- Hood over a robot's left wheel; carries its swing arm and spring. 200,000 a year.
- Datum: floor under body centre; x rearward, y outboard, z up.
- Posts, top z = 30, for 2.9 mm screws: (-42.5, 106), (67.5, 118).
- Tyre: radius 30 round x = -2.5, z = 30; y 110.5 to 126. It drops 15.
- Arm pivots at x = 43.1, z = 42.2 on a 9 mm trunnion, y 109.5 to 130.8, tapering 0.5° per side; up to 25 N.
- After 20° of drop a 5 mm pin on the arm, y to 115, must stop at x = 32.2, z = 57.8.
- Tension spring, 0.8 wire, hooks on at x = -22.6, z = 57.7, y = 105.5; pulls rearward, 18.6 N.
- An 8 mm post passes down at x = -6.5, y = 95.5.
- Room: y above 89.5, z below 68.3; radius 138 ahead of centre, 146 behind. At x = 47 to 51 a finger hangs down to z = 64.5, outboard of y = 131.3.

The seats for trunnion, stop pin and spring can all be formed along the axle. So I make it an ABS moulding drawn in that direction, open toward the robot's middle, with 2.4 mm walls. Only the screw holes in the feet need a slide.

The trunnion runs in a boss 20.7 mm long with 0.25 mm of clearance, tapered like the trunnion so that the fit is even. At 25 N the pressure is 25 / (9 x 20.7) = 0.13 MPa, which plain ABS takes. Two ribs tie the boss to roof and rear wall.

The spring hooks through a slot in a rib from the roof, round the prong below it. It pulls day and night and ABS creeps, so a 2.4 mm web runs from the prong to the front wall and takes the pull in tension.

A fin from the roof catches the arm's pin at full drop. A notch in the roof's inner edge lets the post pass with about 1 mm on each side.

CAD program (OpenSCAD, mm):

```openscad
// Left wheel frame.
// The wheel's hood, which carries the swing arm's bearing, its lower stop and its spring; y is up, z outboard.

$fn = 96;

WALL = 2.5;
THIN = 1.8;
PLAY = 0.3;
DRAFT = 1.0;
CLEAR = 3.3;
PINION_TEETH = 12;
WHEEL_TEETH = 50;
OUTPUT_TEETH = 42;
FINE = 0.5;
COARSE = 0.6;
SECOND_U = COARSE * (PINION_TEETH + OUTPUT_TEETH) / 2;
FIRST_U = SECOND_U + FINE * (PINION_TEETH + WHEEL_TEETH) / 2;
MOTOR_U = FIRST_U + FINE * (PINION_TEETH + WHEEL_TEETH) / 2;
CASE_W = 17;
AXLE_X = -2.5;
TYRE_D = 60;
CASE_Y = 92.5;
ARM_RISE = 15;
DROP = 20;
EAR_R = 19;
EAR_D = 5.4;
ARM_STOP = [-6.5, 95.5];
ARM_STOP_D = 8;

function polar(r, angle) = [r * cos(angle), r * sin(angle)];

PIVOT = [AXLE_X, TYRE_D / 2] + polar(MOTOR_U, ARM_RISE);
FRAME = [-37.5, 62.5, 30, 67.5];
FRAME_Y = [90.7, 130.5];
FRAME_T = 2.4;
FRAME_SCREWS = [[-42.5, 106], [67.5, 118]];
FRAME_DRAFT = 0.7;
FRONT_R = 12;
REAR_R = 14;
TRUNNION_D = 9;
ANCHOR_X = -22;
SPRING_Y = 105.5;
TIE_R = 3;

// The centre of the arm's stop pin [x, y], with the arm dropped by that angle.
function ear(turn = 0) = PIVOT + polar(EAR_R, 90 + ARM_RISE + turn);

HOOK = [ANCHOR_X - 0.6, ear()[1] - 2.9];

x0 = FRAME[0];
x1 = FRAME[1];
z0 = FRAME[2];
z1 = FRAME[3];
inner = FRAME_Y[0];
outer = FRAME_Y[1];
plate = outer - FRAME_T;
arm = CASE_Y + CASE_W + PLAY;
roof = z1 - 1.2;
tie = SPRING_Y + PLAY + TIE_R;
up = ear();
down = ear(DROP);
pin = EAR_D / 2 - 0.2;
eps = 0.01;
root = plate + 1;  // ribs and bosses are rooted inside the plate

// A block over x and y ranges that narrows from "from" toward "to"; it has its nominal size at true_at.
module block(x, y, from, to, draft = DRAFT, true_at = undef) {
    way = sign(to - from);
    neutral = is_undef(true_at) ? from : true_at;
    grow = 2 * tan(draft) * (neutral - from) * way;
    shrink = 2 * tan(draft) * abs(to - from);
    w = x[1] - x[0] + grow;
    d = y[1] - y[0] + grow;
    translate([(x[0] + x[1]) / 2, (y[0] + y[1]) / 2, from])
        mirror([0, 0, way < 0 ? 1 : 0])
            linear_extrude(height = abs(to - from), scale = [1 - shrink / w, 1 - shrink / d])
                square([w, d], center = true);
}

// The round counterpart of block().
module cone(at, d, from, to, draft = DRAFT, true_at = undef) {
    slope = tan(draft) * sign(to - from);
    neutral = is_undef(true_at) ? from : true_at;
    low = min(from, to);
    high = max(from, to);
    translate([at[0], at[1], low])
        cylinder(h = high - low, r1 = d / 2 - slope * (low - neutral), r2 = d / 2 - slope * (high - neutral));
}

// The arch runs on below z0, where the frame is cut flat.
module frame_arch(inset, from, to) {
    hull() {
        for (y = [z0, z1 - REAR_R])
            cone([x1 - REAR_R, y], 2 * (REAR_R - inset), from, to, FRAME_DRAFT, inner);
        for (y = [z0, z1 - FRONT_R])
            cone([x0 + FRONT_R, y], 2 * (FRONT_R - inset), from, to, FRAME_DRAFT, inner);
    }
}

// Where the 8 mm post passes through the hood.
module frame_notch() {
    length = ARM_STOP_D + 2.4;
    block([ARM_STOP[0] - length / 2, ARM_STOP[0] + length / 2], [z1 - 4, z1 + 2],
          inner - eps, ARM_STOP[1] + ARM_STOP_D / 2 + 1.2, 0.7, inner);
}

module screw_tabs() {
    for (s = FRAME_SCREWS)
        block(s[0] < 0 ? [s[0] - 4.5, x0 + 1.5] : [x1 - 1.5, s[0] + 4.5],
              [z0 - 1, z0 + WALL], inner, s[1] + 4.5, 0.5, s[1]);
}

module bearing() {
    cone(PIVOT, TRUNNION_D + 4.6, root, arm, DRAFT, plate);
    block([PIVOT[0] - THIN / 2, PIVOT[0] + THIN / 2], [PIVOT[1] + 2, roof], root, arm + 1, 0.5, plate);
    block([PIVOT[0] + 2, x1 - 1.2], [PIVOT[1] - THIN / 2, PIVOT[1] + THIN / 2], root, arm + 1, 0.5, plate);
}

module spring_anchor() {
    difference() {
        block([ANCHOR_X - 2.4, ANCHOR_X + 0.2], [up[1] - 4.5, roof], root, SPRING_Y - 6, 0.5, plate);
        // slot for the spring's hook
        block([ANCHOR_X - 4, ANCHOR_X + 4], [up[1] - 0.7, up[1] + 0.7], SPRING_Y - 7, SPRING_Y);
    }
}

// ties the spring's prong to the front wall, with a fillet under it at the anchor
module spring_tie() {
    z = tie - TIE_R;
    anchor_face = ANCHOR_X - 2.4 + tan(0.5) * (plate - z);
    difference() {
        block([x0 + 1.2, HOOK[0]], [HOOK[1] - FRAME_T / 2, HOOK[1] + FRAME_T / 2], root, z, 0.5, plate);
        hull()
            for (x = [x0 - TIE_R, anchor_face - TIE_R])
                translate([x, HOOK[1] - FRAME_T, z])
                    rotate([-90, 0, 0])
                        cylinder(r = TIE_R, h = 2 * FRAME_T);
    }
}

difference() {
    union() {
        difference() {
            frame_arch(0, inner, outer);
            frame_arch(FRAME_T, inner - eps, plate);
        }
        screw_tabs();
        bearing();
        block([down[0] - pin - 2, down[0] - pin + 0.15], [down[1] - 2.5, roof], root, arm + 1, 0.5, plate);  // lower stop
        spring_anchor();
        spring_tie();
    }
    translate([-60, 0, inner - 1])
        cube([150, z0, outer - inner + 2]);
    cone(PIVOT, TRUNNION_D + 0.25, arm - eps, outer + eps, 0.5, arm);
    frame_notch();
    for (s = FRAME_SCREWS)
        translate([s[0], z0 - 1, s[1]])
            rotate([-90, 0, 0])
                cylinder(d = CLEAR, h = 5);
}
```
